Please design the pivot pin on which a glass lifter's boom rises and falls.

Take the middle of the fork as datum. The mast's two cheeks are 10 mm thick, with inner faces at ±30 mm and holes reamed to 25 mm in line. Between them the boom turns on two flanged bronze bushes, each reaching from 7.5 to 29.5 mm, with about 25.07 mm bore once pressed in. The cheeks must not be drawn together, or they pinch the flanges.

The pin goes in from the far side. There, a 6 mm thick keeper is welded to the cheek, with its edge 14.3 mm from the pin's axis; it must stop the pin turning. The near end is held by a 32 x 4 mm washer and an M12 x 25 screw.

If someone winds on against the boom's stop, the pivot sees about 130 kN. Outdoor use; 100 a year.

At 130 kN, each cheek takes 65 kN. In shear, the weakest section is at the near cheek, where the screw's thread runs inside the 24.97 mm pin and leaves 377 mm²: 65,000 / 377 = 172 MPa in shear. At that cheek's inner face, bending is 65 kN x 5 mm over 1,450 mm³, or 224 MPa. Further in, it depends on how the bushes share the load, so this needs a proof test. If they carry it evenly along their length, it acts 16.5 mm from the middle of the cheek: 65 kN x 16.5 mm over the solid pin's 1,530 mm³ is 701 MPa. C45 is only sure of about 430 MPa before it yields, even quenched and tempered, so a pin of it would bend. I therefore chose 42CrMo4, quenched and tempered to a yield of at least 750 MPa, which leaves 7% in hand. I keep the pin solid except for the screw's thread.

The far end has a 34 x 6 mm head with a flat milled 14 mm from the axis. The flat lies 0.3 mm from the keeper, so the pin cannot turn and wear the cheeks.

The shank ends 1.5 mm beyond the near cheek. The washer therefore tightens on the pin and not on the fork, and the bushes stay free. The M12 thread is 24 mm deep for 21 mm of screw.

It is turned and tapped from 35 mm bar that is already quenched and tempered, milled once and zinc plated. Steel this strong can turn brittle from the hydrogen of plating, so the pin is baked straight afterwards, at about 200 °C for at least 8 hours.

CAD program (CadQuery, mm):

```python
"""Boom pin, of 42CrMo4 quenched and tempered to a yield of at least 750 MPa."""

import cadquery as cq

PITCH = {2.5: 0.45, 5: 0.8, 6: 1, 8: 1.25, 10: 1.5, 12: 1.75, 16: 2}
MAST_W = 60
TOP_CHEEK_T = 10
PIVOT_D = 25
BOOM_SPAN = MAST_W
PIN_HEAD_D = 34
PIN_HEAD_T = 6
PIN_FLAT = 14
PIN_FLOAT = 1.5  # the end washer is tight on the pin and only retains it: a clamped fork would pinch the bushes
PIN_EDGE = 1
THREAD_D = 12
THREAD_DEPTH = 24

half = BOOM_SPAN / 2 + TOP_CHEEK_T
start = -half - PIN_HEAD_T
top = half + PIN_FLOAT

# How deep the drill's full diameter goes: two pitches under a blind thread.
core = THREAD_D - PITCH[THREAD_D]
drill_depth = THREAD_DEPTH + 2 * PITCH[THREAD_D]

# Head and shank, with a chamfer on each edge that stands out
pin = (
    cq.Workplane("XY", origin=(0, 0, start))
    .circle(PIN_HEAD_D / 2)
    .extrude(PIN_HEAD_T)
    .edges("%CIRCLE")
    .chamfer(PIN_EDGE)
    .faces(">Z")
    .workplane(origin=(0, 0, -half))
    .circle((PIVOT_D - 0.03) / 2)
    .extrude(top + half)
    .faces(">Z")
    .edges()
    .chamfer(PIN_EDGE)
)

# Flat on the head
flat = cq.Workplane("XY", origin=(PIN_FLAT, 0, start)).box(
    PIN_HEAD_D - PIN_FLAT, 2 * PIN_HEAD_D, PIN_HEAD_T, centered=(False, True, False)
)

# Blind tapped hole in the end, with the drill's point
tapped_hole = (
    cq.Workplane("XZ")
    .polyline([
        (0, top),
        (THREAD_D / 2, top),
        (THREAD_D / 2, top - THREAD_DEPTH),
        (core / 2, top - THREAD_DEPTH),
        (core / 2, top - drill_depth),
        (0, top - drill_depth - 0.3 * core),
    ])
    .close()
    .revolve(360, (0, 0, 0), (0, 1, 0))
)

result = pin.cut(flat).cut(tapped_hole)
```
